Magnetic core sheet for a 3 VA, 50 Hz transformer. A pile of 28 sheets, turned alternately end for end, makes a core 14 mm high.

1. The middle of the sheet enters a coil former with a bore 14.5 mm square. The pile needs about 190 mm² of iron there.
2. The former is 20.6 mm long. With its insulation it is 27.45 mm wide, and the sheet must reach round it on both sides.
3. A straight strip, 42 x 7 mm, closes the open end.
4. Sheet and strip together lie in a housing 42.5 x 35.9 mm inside.
5. The flux density is about 1.4 T, and losses should stay below 0.6 W for a core of some 120 g.
6. 1.4 million sheets a year.

Twenty-eight sheets in 14 mm makes each 0.5 mm thick, if nothing is allowed for coating, burrs and air. M400-50A loses at most 4 W/kg at 1.5 T, so 120 g stays under 0.5 W.

The middle leg is 14 mm wide, with 0.25 mm free on each side in the bore. At 0.96 fill the pile has 14 x 14 x 0.96 = 188 mm² of iron. That is only 27 sheets: 28 would stand 28 x 0.5 / 0.96 = 14.6 mm high, about 0.1 mm too much for the bore. The brief sets both the 28 sheets and the bore, and thinner sheet is no cure: the next European size down, 0.35 mm, would give only 28 x 0.35 x 14 = 137 mm² of iron. So the lead engineer is asked to set the pile at 27 sheets, which stand 27 x 0.5 / 0.96 = 14.1 mm high with 27 x 0.5 x 14 = 189 mm² of iron. The sheet itself is the same for either count. The flux splits in two behind it, so the outer legs and the back need only half the width, 7 mm.

The windows are 7 x 21 mm. That clears the former by 0.4 mm in length and about 0.28 mm on each side. The sheet comes out at 42 x 28 mm, and with the closing strip at 42 x 35 mm.

All edges are straight. The strip stock is as wide as the sheet, so the die punches two windows and then cuts straight across.

The model, in OpenSCAD:

```openscad
// E lamination.

$fn = 96;

LEG = 7;
SHEET = 0.5;
TONGUE = 2 * LEG;
WINDOW = 3 * LEG;
CORE_W = 6 * LEG;
eps = 0.01;

linear_extrude(height = SHEET)
    difference() {
        translate([0, -LEG / 2])
            square([CORE_W, WINDOW + LEG], center = true);

        // windows, open at the top
        for (side = [-1, 1])
            translate([side * (TONGUE + LEG) / 2 - LEG / 2, -WINDOW / 2])
                square([LEG, WINDOW + eps]);
    }
```
